The shield joins a 62 mm square motor to its gearbox, carries the rotor's front bearing and keeps oil out of the motor. Measures in mm from the rotor's axis; z = 0 at the gearbox's cover.

- Cover: x -62 to 35, y ±45; M6 screws at x -55 and 29.5, y ±38.5; countersunk M4 screws, in sinks 9.2 across, at x -7, y ±38.5; 4 mm dowels at x -29, y ±39.5.
- A gear, 45.7 across, turns about x = -29 and its shaft reaches z = 8.
- Oil seal 25 x 5 at z 9 to 14, fitted from the cover's side. A rotor circlip passes the same way and needs 23 while spread.
- Bearing 32 x 9 from z 15.5, then a 0.5 shim and a circlip DIN 472 32 x 1.2.
- Motor frame at z = 20: bore 54, free for 6; O-ring 51 x 1.5; M3 tie screws at (±18.5, ±24).
- The rotor's air gap is 0.5. Bearing load 750 N at the peak.
- 6,000 a year, IP65, up to 40 C outside.

The 0.5 mm air gap rules this part: stator and rotor are both centred through it. The 53.97 mm spigot for the frame and the 32 mm bearing seat are turned in one chucking, so they share an axis. The rest is an A380 die casting, worth its tool at 6,000 a year.

From the cover's side a recess 9 mm deep takes the gear and leaves 1 mm to its shaft. Its floor is 3 mm thick in the flange, and the oil seal enters the bearing's hub at the same level. Between seal and bearing stands a shoulder 1.5 mm thick, open to 23 mm so that the spread circlip passes. The bearing goes in from the motor's side against that shoulder; 750 N over 32 x 9 mm is under 3 MPa.

The neck between flange and frame is hollowed round the bearing's hub, and bosses are left for the M3 threads, 8 mm deep. The O-ring lies in a groove on the spigot. Two corners of the 12 mm flange are stepped down to 5 mm.

CAD program (FreeCAD, mm):

```python
"""Front shield, built on the rotor's axis with z = 0 at the cover.

The constants for flange, flange screws, cover screws, dowels and steps count x from the gear's axis, which lies at x = -29.
Those named _Y, and the hub's end, run along the rotor from z = -86.
"""

import math
import FreeCAD as App
import Part
from FreeCAD import Vector

STOCK, DRAFT, WALL, ROOT = 0.5, 1.5, 3, 0.8      # die castings: machining stock, draft, wall, inside corners
LEAD_IN = 0.5
SLIP = 0.03
TAPS = {3: (2.5, 0.5), 4: (3.3, 0.7), 6: (5, 1), 10: (9, 1)}      # thread: tap drill, pitch
HALF_WIDTH = 45
JOINT_Y = 79
FLANGE_LEFT, FLANGE_RIGHT, FLANGE_CORNER, RIM = -33, 64, 3, 4.5
FLANGE_SCREWS, FLANGE_HOLE = [(x, z) for x in (-26, 58.5) for z in (-38.5, 38.5)], 6.6
COVER_SCREWS = [(22, -38.5), (22, 38.5)]
COVER_SINK = 9.2
DOWELS = [(0, -39.5), (0, 39.5)]
DOWEL_D = 4
SHIM = 0.5      # the middle size of each shim pack, which is chosen in steps of 0.05
MOTOR_X = 29      # centre distance
COVER_Y, COVER_THICK = JOINT_Y, 7
SHIELD_Y, SHIELD_THICK = COVER_Y + COVER_THICK, 12
SHIELD_EAR, SHIELD_STEP = 5, (-17, 31)      # the shield's two left corners are this thin, beyond this x from the gear's axis and this y to either side
SHIELD_FLOOR = SHIELD_THICK - WALL
SQUARE, FLUTE = 62, 21.5      # the corner flutes of the frame begin this far from its middle
FRAME_Y = 106
TIES = [(x, y) for x in (-18.5, 18.5) for y in (-24, 24)]
TIE_THREAD = 8
STATOR_D = 54
SPIGOT = 5
SPIGOT_BORE = 48
O_GROOVE = (51.6, 1.4, 3.5)
MOTOR_SEAL, SEAL_SHOULDER = (15, 25, 5), 23      # the rotor's circlip passes this shoulder while it is spread
FRONT_BEARING, FRONT_BEARING_Y, FRONT_HUB = (15, 32, 9), 101.5, (38, 114)      # 6002; the hub's diameter and end
SHIELD_CLIP = (33.7, 1.2, 1.3)
SHIELD_CLIP_Y = FRONT_BEARING_Y + FRONT_BEARING[2] + SHIM


def tan(angle):
    return math.tan(math.radians(angle))


def midway(centre, start, end):
    """The middle of the short arc from start to end."""
    a, b = start - centre, end - centre
    return centre + (a + b).normalize() * a.Length


def corner_arcs(corners):
    """For each corner (x, y) its point; for each (x, y, corner radius) the start, middle and end of its arc."""
    points = [Vector(corner[0], corner[1], 0) for corner in corners]
    arcs = []
    for i, corner in enumerate(corners):
        point = points[i]
        if len(corner) == 2:
            arcs.append([point])
            continue
        back = (points[i - 1] - point).normalize()
        ahead = (points[(i + 1) % len(points)] - point).normalize()
        half = back.getAngle(ahead) / 2
        centre = point + (back + ahead).normalize() * (corner[2] / math.sin(half))
        reach = corner[2] / math.tan(half)
        start, end = point + back * reach, point + ahead * reach
        arcs.append([start, midway(centre, start, end), end])
    return arcs


def joined(chains):
    """A closed row of edges: the arcs of each chain (point, middle, point, middle, point ...), and lines from chain to chain."""
    edges = []
    for chain, following in zip(chains, chains[1:] + chains[:1]):
        for i in range(0, len(chain) - 2, 2):
            edges.append(Part.Arc(chain[i], chain[i + 1], chain[i + 2]).toShape())
        edges.append(Part.makeLine(chain[-1], following[0]))
    return edges


def outline(corners):
    """The edges through corners (x, y) or (x, y, corner radius)."""
    return joined(corner_arcs(corners))


def turned(corners):
    """A body turned about the z axis, from the corners (radius, z) of half its section."""
    face = Part.Face(Part.Wire(outline(corners))).rotated(Vector(0, 0, 0), Vector(1, 0, 0), 90)
    return face.revolve(Vector(0, 0, 0), Vector(0, 0, 1), 360)


def round_tip(body, depth, corner):
    return body.makeFillet(corner, [e for e in body.Edges if all(abs(v.Z - depth) < 1e-4 for v in e.Vertexes)])


def drafted(edges, depth, taper=DRAFT, corner=ROOT):
    """A drafted body with a rounded tip, from counterclockwise edges at z = 0 to z = depth: a boss, or the steel that cores a pocket."""
    inset, rise = abs(depth) * tan(taper), Vector(0, 0, depth)

    def inward(edge, at):
        way = edge.tangentAt(at)
        return Vector(-way.y, way.x, 0)

    tips = []
    for before, edge in zip(edges[-1:] + edges[:-1], edges):
        a, b = inward(before, before.LastParameter), inward(edge, edge.FirstParameter)
        tips.append(edge.valueAt(edge.FirstParameter) + (a + b) * (inset / (1 + a.dot(b))) + rise)

    rim = []
    for edge, start, end in zip(edges, tips, tips[1:] + tips[:1]):
        if isinstance(edge.Curve, Part.Circle):
            middle = (edge.FirstParameter + edge.LastParameter) / 2
            rim.append(Part.Arc(start, edge.valueAt(middle) + inward(edge, middle) * inset + rise, end).toShape())
        else:
            rim.append(Part.makeLine(start, end))

    body = Part.makeLoft([Part.Wire(edges), Part.Wire(rim)], True, True)
    return round_tip(body, depth, corner) if corner else body


def drafted_disc(diameter, depth, taper=DRAFT, corner=0):
    """The same on a disc."""
    body = Part.makeCone(diameter / 2, diameter / 2 - depth * tan(taper), depth)
    return round_tip(body, depth, corner) if corner else body


def tapped(size, thread, drilled):
    """A blind tapped hole from z = 0 down: the thread, the tap drill and its point."""
    core = TAPS[size][0] / 2
    return turned([(0, 0), (size / 2, 0), (size / 2, -thread), (core, -thread), (core, -drilled), (0, -drilled - core * tan(20))])


def countersunk(radius, lead, depth):
    """A hole from z = 0 up, with a lead-in at 45 degrees."""
    return turned([(0, 0), (radius + lead, 0), (radius, lead), (radius, depth), (0, depth)])


def clip_groove(clip, face, way=1):
    """From where to where a circlip's groove runs. The ring lies on a face, and beyond it (way) on the flank that takes its load."""
    flank = face + way * clip[1]
    return sorted((flank, flank - way * clip[2]))


def flange_outline():
    return outline([(x, z, FLANGE_CORNER) for x, z in ((FLANGE_LEFT, -HALF_WIDTH), (FLANGE_RIGHT, -HALF_WIDTH), (FLANGE_RIGHT, HALF_WIDTH), (FLANGE_LEFT, HALF_WIDTH))])


def shield_steps():
    """The front shield's two thin corners."""
    x, z, left, top = SHIELD_STEP[0], SHIELD_STEP[1], FLANGE_LEFT - 2, HALF_WIDTH + 2
    return [outline([(x, side * z, 5), (x, side * top), (left, side * top), (left, side * z)][::side]) for side in (1, -1)]


def flange_opening():
    """What the rims of housing, cover and front shield leave free"""
    left, right, top, r = FLANGE_LEFT + RIM, FLANGE_RIGHT - RIM, HALF_WIDTH - RIM, 3

    def round_boss(place, radius, in_corner=False):
        """The arcs from the top rim round a boss and back to the top rim; in the corner, they come from the right rim."""
        x, y = place
        boss, reach = Vector(x, y, 0), radius + r
        across = math.sqrt(reach ** 2 - (top - r - y) ** 2)
        first, last = Vector(x + across, top - r, 0), Vector(x - across, top - r, 0)
        start, end = first + Vector(0, r, 0), last + Vector(0, r, 0)
        if in_corner:
            first = Vector(right - r, y - math.sqrt(reach ** 2 - (right - r - x) ** 2), 0)
            start = first + Vector(r, 0, 0)
        on, off = first + (boss - first) * (r / reach), last + (boss - last) * (r / reach)
        return [start, midway(first, start, on), on, midway(boss, on, off), off, midway(last, off, end), end]

    x, z = SHIELD_STEP[0] + WALL, SHIELD_STEP[1] - WALL
    half = [round_boss(FLANGE_SCREWS[-1], FLANGE_HOLE / 2 + 3.2, True),
            round_boss(COVER_SCREWS[-1], COVER_SINK / 2 + 2.4),
            round_boss(DOWELS[-1], DOWEL_D / 2 + 3.5)]
    half += corner_arcs([(0, top), (x, top, r), (x, z, 5 + WALL), (left, z, r), (left, 0)])[1:-1]
    return joined(half + [[Vector(p.x, -p.y, 0) for p in reversed(chain)] for chain in reversed(half)])


def fluted_corners(half=SQUARE / 2, flute=FLUTE):
    """The corners of the motor's section: a square with a flute in each corner."""
    quarter = [(half, flute - 0.5, 1.5), (flute, flute, 4), (flute - 0.5, half, 1.5)]
    return [(x * c - y * s, x * s + y * c, r) for c, s in ((1, 0), (0, 1), (-1, 0), (0, -1)) for x, y, r in quarter]


def spigot_profile():
    """The turned spigot of a shield, from the joint face (z = 0) to its end, with the O-ring's groove."""
    r, (root, start, end) = (STATOR_D - SLIP) / 2, O_GROOVE
    return [(r, 0), (r, start), (root / 2, start), (root / 2, end), (r, end), (r, SPIGOT - LEAD_IN), (r - LEAD_IN, SPIGOT)]


def neck_core():
    """The hollow in the front shield's neck, round the hub and past the tie screws' bosses"""
    top, inner, flute, boss = FRAME_Y - SHIELD_Y - WALL, SQUARE / 2 - WALL, FLUTE - WALL, TIES[-1][0] - 2.8
    half = [(inner, flute, 2), (boss, flute, 4), (boss, inner, 2), (-boss, inner, 2), (-boss, flute, 4), (-inner, flute, 2)]
    height, hub = top - SHIELD_FLOOR, FRONT_HUB[0] / 2 + 1
    core = drafted(outline(half + [(-x, -y, r) for x, y, r in half]), height, 3)
    core = core.cut(Part.makeCone(MOTOR_SEAL[1] / 2 + WALL, hub, height))
    core = core.makeFillet(ROOT, [e for e in core.Edges if isinstance(e.Curve, Part.Circle) and abs(e.Curve.Radius - hub) < 1e-4])
    return core.translated(Vector(0, 0, SHIELD_FLOOR))


def cast_front_shield():
    """The front shield as cast, about the motor's axis, z = 0 at its joint face."""
    joint, hub = FRAME_Y - SHIELD_Y, FRONT_HUB[1] - SHIELD_Y
    seat = FRONT_BEARING_Y - SHIELD_Y + STOCK
    big, seal, small, spigot = FRONT_BEARING[1] / 2 - STOCK / 2, MOTOR_SEAL[1] / 2 - STOCK / 2, SEAL_SHOULDER / 2 - STOCK, joint + SPIGOT
    shoulder = SHIELD_FLOOR + MOTOR_SEAL[2] - STOCK

    shield = drafted(flange_outline(), SHIELD_THICK + STOCK, 1).translated(Vector(-MOTOR_X, 0, -STOCK))
    for step in shield_steps():
        shield = shield.cut(drafted(step, SHIELD_EAR - SHIELD_THICK, 3).translated(Vector(-MOTOR_X, 0, SHIELD_THICK)))

    neck = drafted(outline(fluted_corners()), joint + STOCK - SHIELD_THICK + 1, 1, 0)
    shield = shield.fuse(neck.translated(Vector(0, 0, SHIELD_THICK - 1))).removeSplitter()
    # the inside corner at which the neck stands on the flange
    foot = [e for e in shield.Edges
            if all(abs(v.Z - SHIELD_THICK) < 1e-4 for v in e.Vertexes)
            and max(abs(e.CenterOfMass.x), abs(e.CenterOfMass.y)) < SQUARE / 2 + 1]
    shield = shield.makeFillet(ROOT, foot)

    shield = shield.fuse(drafted_disc(STATOR_D + 2 * STOCK, SPIGOT + STOCK).translated(Vector(0, 0, joint)))
    shield = shield.fuse(drafted_disc(FRONT_HUB[0], hub + STOCK - joint).translated(Vector(0, 0, joint))).removeSplitter()

    cores = [
        turned([(FRONT_HUB[0] / 2, joint, 1), (SPIGOT_BORE / 2 - 0.3, joint, 1), (SPIGOT_BORE / 2, spigot + STOCK),
                (SPIGOT_BORE / 2, hub + 1), (FRONT_HUB[0] / 2 - 0.3, hub + 1)]),
        neck_core(),
        drafted(flange_opening(), SHIELD_FLOOR + STOCK, 3).translated(Vector(-MOTOR_X, 0, -STOCK)),
        turned([(0, SHIELD_FLOOR), (seal, SHIELD_FLOOR), (seal - 0.3, shoulder, ROOT), (small - 0.2, shoulder), (small, seat), (big - 0.35, seat, ROOT),
                (big, hub + STOCK), (0, hub + STOCK)]),
    ]
    for x, y in FLANGE_SCREWS:
        cores.append(drafted_disc(FLANGE_HOLE - 0.4, SHIELD_THICK + STOCK, 2).translated(Vector(x - MOTOR_X, y, -STOCK)))
    for places, diameter, corner in ((DOWELS, DOWEL_D - 0.5, 0), (COVER_SCREWS, COVER_SINK - 1, ROOT)):      # leads, and pockets that keep the wall even
        for x, y in places:
            cores.append(drafted_disc(diameter, SHIELD_FLOOR + STOCK, 3, corner).translated(Vector(x - MOTOR_X, y, -STOCK)))
    for core in cores:
        shield = shield.cut(core)
    return shield.removeSplitter()


def front_shield_bore():
    """The bearing's seat, and the shoulder between it and the seal, from the hub's end inward"""
    hub, seat = FRONT_HUB[1] - SHIELD_Y, FRONT_BEARING_Y - SHIELD_Y
    bore, shoulder = FRONT_BEARING[1] / 2, SEAL_SHOULDER / 2
    return [(bore + LEAD_IN, hub), (bore, hub - LEAD_IN), (bore, seat), (shoulder, seat), (shoulder, SHIELD_FLOOR + 3)]


joint, hub = FRAME_Y - SHIELD_Y, FRONT_HUB[1] - SHIELD_Y
clip = clip_groove(SHIELD_CLIP, SHIELD_CLIP_Y - SHIELD_Y)[0]
inner = (FRONT_HUB[0] + SPIGOT_BORE) / 4

cuts = [
    Part.makeBox(140, 120, 5, Vector(-90, -60, -5)),
    turned([(SQUARE, joint)] + [(r, joint + z) for r, z in spigot_profile()]
           + [(inner, joint + SPIGOT), (inner, hub), (0, hub), (0, hub + 2), (SQUARE, hub + 2)]),
    turned([(0, hub)] + front_shield_bore() + [(0, SHIELD_FLOOR + 3)]),
    Part.makeCylinder(SHIELD_CLIP[0] / 2, SHIELD_CLIP[2], Vector(0, 0, clip)),
    countersunk(MOTOR_SEAL[1] / 2, LEAD_IN, MOTOR_SEAL[2]).translated(Vector(0, 0, SHIELD_FLOOR)),
]
for x, y in TIES:
    cuts.append(tapped(3, TIE_THREAD, TIE_THREAD + 1).translated(Vector(x, y, joint)))
for x, y in FLANGE_SCREWS:
    cuts.append(Part.makeCylinder(FLANGE_HOLE / 2, SHIELD_THICK + 1, Vector(x - MOTOR_X, y, 0)))
for x, y in DOWELS:
    cuts.append(countersunk((DOWEL_D + SLIP) / 2, 0.3, SHIELD_THICK + 1).translated(Vector(x - MOTOR_X, y, 0)))

shield = cast_front_shield()
for tool in cuts:
    shield = shield.cut(tool)

result = shield.removeSplitter()
Part.show(result)
```
